- It closes the right end of a vacuum tank, and carries a sheet-metal box with the operator's handle.
- Datum: the middle of the tank's end, seen from the side; y to the back, z up. The tank is a tube 75 mm wide (y) and 150 mm high, with a 3 mm wall, welded on tight.
- The tank holds up to 88 kPa of vacuum.
- The box's floor lies flat on the outer face. It spans y = −52.5 to 32.5 and z = −100 to 190.
- Four M5 screws, driven from inside the box, hold it at y = −22 and 2, z = ±89. Behind the plate there is open space at all four, above and below the tank.
- The operator pushes the handle with up to 150 N, about 105 mm out from this part.
- One per lifter, 80 a year.

A single plate can be both the tank's end and the box's bracket. It is laser-cut from 5 mm S235, like the tank it is welded to.

The holes are tapped right through, so that nobody has to hold nuts behind the plate while driving the screws from inside the box; 5 mm gives an M5 thread one diameter of grip. All four lie 14 mm above or below the tank, so no thread opens into the vacuum.

The plate is 85 mm wide, which leaves a 5 mm ledge on each side of the tank for the weld. It runs from z = −100 to 175 and so backs the box's floor almost to the top, where the floor stands well above its upper screws and a push on the handle would bend it. Vacuum hardly matters: 88 kPa on the 69 × 144 mm opening is 0.9 kN.

There is also a 22 × 56 mm slot above the upper screws. The box's floor covers it and nothing passes through it, so it can be left out. Outer corners have 6 mm radii.

The model, in build123d:

```python
"""Tall ear, drawn flat: x is the brief's y, and y is its z. The brief's datum lies at (-62.5, 315); the tank is on z = 0, and the box on z = 5."""

import math
from typing import NamedTuple
from build123d import *

DOWN = (0, 0, -1)
PITCH = {4: 0.7, 5: 0.8, 6: 1.0, 8: 1.25, 10: 1.5, 12: 1.75, 16: 2.0}


class Hole(NamedTuple):
    """A drilled hole. With tap, d is the thread's diameter and tap its depth."""

    at: tuple
    along: tuple
    d: float
    depth: float
    tap: float = 0
    pitch: float = 0
    through: bool = False
    reamed: bool = False

    @property
    def core(self):
        return round((self.d - self.pitch) * 20) / 20


def tapped(at, along, d, tap, pitch=None, through=False):
    pitch = pitch or PITCH[d]
    return Hole(at, along, d, tap if through else tap + 3 * pitch, tap, pitch, through)


MAST = 50
TANK_W = 75
TANK_Y = -MAST / 2 - TANK_W / 2
EAR_T, EAR_W, EAR_Z, EAR_TALL, EAR_SLOT = 5, 85, (215, 415), 490, (448, 56, 22)
BOX_Y = -72.5
BOX_SCREWS = [(BOX_Y + y, z) for z in (226, 404) for y in (-12, 12)]


def drill(holes):
    """Cuts the holes into the part that is being built."""
    for hole in holes:
        r = hole.core / 2
        thread = [(hole.d / 2, 0), (hole.d / 2, hole.tap)] if hole.tap else [(r, 0)]
        core = [(r, hole.tap)] * (0 < hole.tap < hole.depth) + [(r, hole.depth)] * (hole.tap < hole.depth)
        point = 0 if hole.through else r * math.tan(math.radians(31))
        revolve(Plane(hole.at, z_dir=hole.along) * section([(0, 0), *thread, *core, (0, hole.depth + point)]), Axis(hole.at, hole.along), mode=Mode.SUBTRACT)


def section(points):
    """Half the section of a round piece, from (radius, z)."""
    return Face(Wire.make_polygon([(r, 0, z) for r, z in points]))


def between(x0, x1, y0, y1, radius=0):
    """A rectangle by its edges, for the sketch that is being drawn."""
    with BuildSketch() as sketch:
        with Locations(((x0 + x1) / 2, (y0 + y1) / 2)):
            RectangleRounded(x1 - x0, y1 - y0, radius) if radius else Rectangle(x1 - x0, y1 - y0)
    return sketch.sketch


EAR_HOLES = [tapped((*p, EAR_T), DOWN, 5, EAR_T, through=True) for p in BOX_SCREWS]
top = EAR_TALL

with BuildPart() as ear:
    with BuildSketch():
        add(between(TANK_Y - EAR_W / 2, TANK_Y + EAR_W / 2, EAR_Z[0], top, 6))
        if top > EAR_Z[1]:
            with Locations((TANK_Y, EAR_SLOT[0])):
                SlotOverall(*EAR_SLOT[1:], rotation=90, mode=Mode.SUBTRACT)
    extrude(amount=EAR_T)
    drill(EAR_HOLES)

result = ear.part
```
